- Leads a 25 mm torch hose and an 18 mm cable bundle through a robot's forearm joint, and steadies the forearm at its far end.
- Datum: inner face of the forearm's neck, which is 10 mm thick with a 56 mm bore. Eight M5 on 68 pass through it into a reducer.
- On the head side: a round recess of 80 mm. The tube is slid in from there, under a floor 37 mm above the axis.
- Beyond the neck the tube runs inside a 57 mm bore that turns at up to 2,250 rpm.
- Ball bearing 55 x 72 x 9 from 242.5 mm; lip seal 55 x 70 x 8 behind it; a fixed bush begins at 260.5 mm.
- About 340 N sideways at that bearing.
- Nothing may chafe the hose.

Hose and bundle need 43 mm side by side, and a 57 mm spinning bore surrounds the tube. I give it a 50 mm bore and a 55.8 mm outside: 2.9 mm of wall and 0.6 mm of air all round.

That gap asks for stiffness. At 340 N a steel tube bends about 0.04 mm at the far end; aluminium would bend three times as far. C45 also takes a ground track for the seal. Stress at the root is only 340 N x 0.24 m / 6,060 mm³ = 13 MPa.

The 5 mm flange lies under the heads of the eight M5 screws, so the tube needs no fastening of its own. A flat 36 mm above the axis lets it pass under the floor on its way in. The journal is 0.025 mm oversize, and that press alone keeps the bearing ring on. The tube ends at 259 mm, short of the bush. The corners of a chamfer can still chafe a hose that twists and slides over them, so both ends of the bore are rounded and polished: 3 mm radius at the flange, which stays 1.7 mm clear of the screw heads, and 1 mm at the far end, where the wall is only 2.5 mm.

CAD program (CadQuery, mm):

```python
"""Hose tube. Its flange is the washer of the forearm's screws."""

import cadquery as cq

FOREARM_L = 635  # elbow to wrist centre, along the roll axis
PLAY = 0.03  # a spigot is this much under its bore
FLOAT = 0.5  # room behind a bearing ring that must be free to slide
CLEAR = {2: 2.4, 3: 3.4, 4: 4.5, 5: 5.5, 6: 6.6, 8: 9, 10: 11, 12: 13.5}
CARRIER_SCREWS = 8
BARREL_X = (-238, -67)
ROLL_UNIT = dict(out_pcd=68)
GEAR_PLATE_T = 12
HOSE_D, HOSE_BORE, HOSE_BODY, HOSE_SEAT, HOSE_FLANGE = 55, 50, 55.8, 56, (79, 5, 36)  # the flange: diameter, thickness, height of its flat
HOSE_BEARING, HOSE_SEAL, CAP_BOSS = (HOSE_D, 72, 9), (HOSE_D, 70, 8), (82, 22)  # the boss in the gear cap that holds them: diameter, and distance of its face from the cap's rim
HOSE_END_PLAY = 1
HOSE_JOURNAL = HOSE_D + 0.025  # m5: the press alone keeps the ring on
HOSE_ROUNDS = (3, 1)  # radii of the bore's ends, at the flange and at the far end; polished, so that they don't chafe the hose
NECK_FACE = 370
NECK_T = 10

HOSE_SEAL_Z = CAP_BOSS[1] + HOSE_BEARING[2] + 2 * FLOAT
HOSE_CAP_Z = FOREARM_L - NECK_FACE + NECK_T + BARREL_X[1] + GEAR_PLATE_T  # from the tube's flange to the rim of the gear cap
HOSE_SHOULDER, HOSE_L = HOSE_CAP_Z + CAP_BOSS[1] + FLOAT, HOSE_CAP_Z + HOSE_SEAL_Z + HOSE_SEAL[2] - HOSE_END_PLAY

(flange, t, height), r, spigot, body, journal = HOSE_FLANGE, HOSE_BORE / 2, (HOSE_SEAT - PLAY) / 2, HOSE_BODY / 2, HOSE_JOURNAL / 2
tube = (
    cq.Workplane("XZ")
    .polyline([(r, -t), (flange / 2, -t), (flange / 2, 0), (spigot, 0), (spigot, NECK_T), (body, NECK_T + 1), (body, HOSE_SHOULDER), (journal, HOSE_SHOULDER),
               (journal, HOSE_L - 2), (journal - 0.5, HOSE_L), (r, HOSE_L)])
    .close()
    .revolve(360, (0, 0, 0), (0, 1, 0))
)
for end, radius in zip(("<Z", ">Z"), HOSE_ROUNDS):
    tube = tube.faces(end).edges(cq.selectors.RadiusNthSelector(0)).fillet(radius)

flat = (
    cq.Workplane("XY")
    .box(2 * flange, flange - height, t, centered=(True, False, False))
    .translate((0, height, -t))
)
tube = tube.cut(flat)  # it passes under the motor bay

screws = (
    cq.Workplane("XY")
    .workplane(offset=-t)
    .polarArray(ROLL_UNIT["out_pcd"] / 2, 180 / CARRIER_SCREWS, 360, CARRIER_SCREWS)
    .circle(CLEAR[5] / 2)
    .extrude(t)
)
tube = tube.cut(screws)

result = tube
```
